The upright side of a safe's door recess: it stops the door, carries the fire seal and holds the bolts.

- Datum: the recess edge at the front face. Inward is toward the opening, back is into the safe.
- Front sheet: 3 mm steel with a recess 1,300 mm high. Top and bottom rails of the same section meet this part at the corners, their webs 3 mm thick outside the recess.
- Door: flush in front, 44 mm thick, its edge 5 mm inward. A seal strip 15 × 4 mm lies behind it, from 4 to 19 mm inward, and the shut door stands 1 mm off the strip.
- Bolts: 31.7 mm round, at 200 mm pitch, nearest flank 71.1 mm back. Their tips are 9 mm inward when thrown and 39 mm when drawn.
- Outward room: 4 mm, then fire board.
- Load: 3,000 N forward from one bolt.
- Indoors, painted. 600 a year.

One bent strip of 3 mm S235 can be recess wall, seal seat and bolt keeper. The seat's face must lie 44 + 1 + 4 = 49 mm back. The step reaches 25 mm inward, so a thrown bolt stands 16 mm behind it and a drawn one clears it by 14 mm. Between the bends, 16 mm stays flat for the 15 mm strip.

A lip turns back from the step to 70.5 mm, just short of the bolts, so that a pulled door bears on its edge almost at once. If 3,000 N spreads over one 200 mm pitch, the step bends at 3,000 × 25 / 300 = 250 MPa. That is just over the 235 MPa yield, so it may bend a little, and needs a pull test.

The strip is laser-cut and bent with 3 mm inside radii. The lip is 21.5 mm high, enough to lie on an 18 mm die. At 1,306 mm long it covers the ends of the rails' webs, ready for welding.

The part in FreeCAD (millimetres):

```python
"""Jamb stile."""

import FreeCAD as App
import Part
from FreeCAD import Vector

T = 3                                   # sheet of body and door
OPEN_H = 1300
STEP, STEP_Y, LIP_Y = 25, 49, 70.5      # jamb: width and depth of the step, end of the lip

length = OPEN_H + 2 * T

points = [
    Vector(x, y, -length / 2)
    for x, y in (
        (0, T), (T, T), (T, STEP_Y + T), (T - STEP, STEP_Y + T),
        (T - STEP, LIP_Y), (-STEP, LIP_Y), (-STEP, STEP_Y), (0, STEP_Y),
    )
]
profile = Part.Face(Part.makePolygon(points + points[:1]))
result = profile.extrude(Vector(0, 0, length))

# bends: T inside, 2 * T outside
for x, y, radius in (
    (0, STEP_Y, T),
    (T, STEP_Y + T, 2 * T),
    (T - STEP, STEP_Y + T, T),
    (-STEP, STEP_Y, 2 * T),
):
    corner = Vector(x, y, 0)
    edge = min(result.Edges, key=lambda e: e.CenterOfMass.distanceToPoint(corner))
    result = result.makeFillet(radius, [edge])

Part.show(result)
```
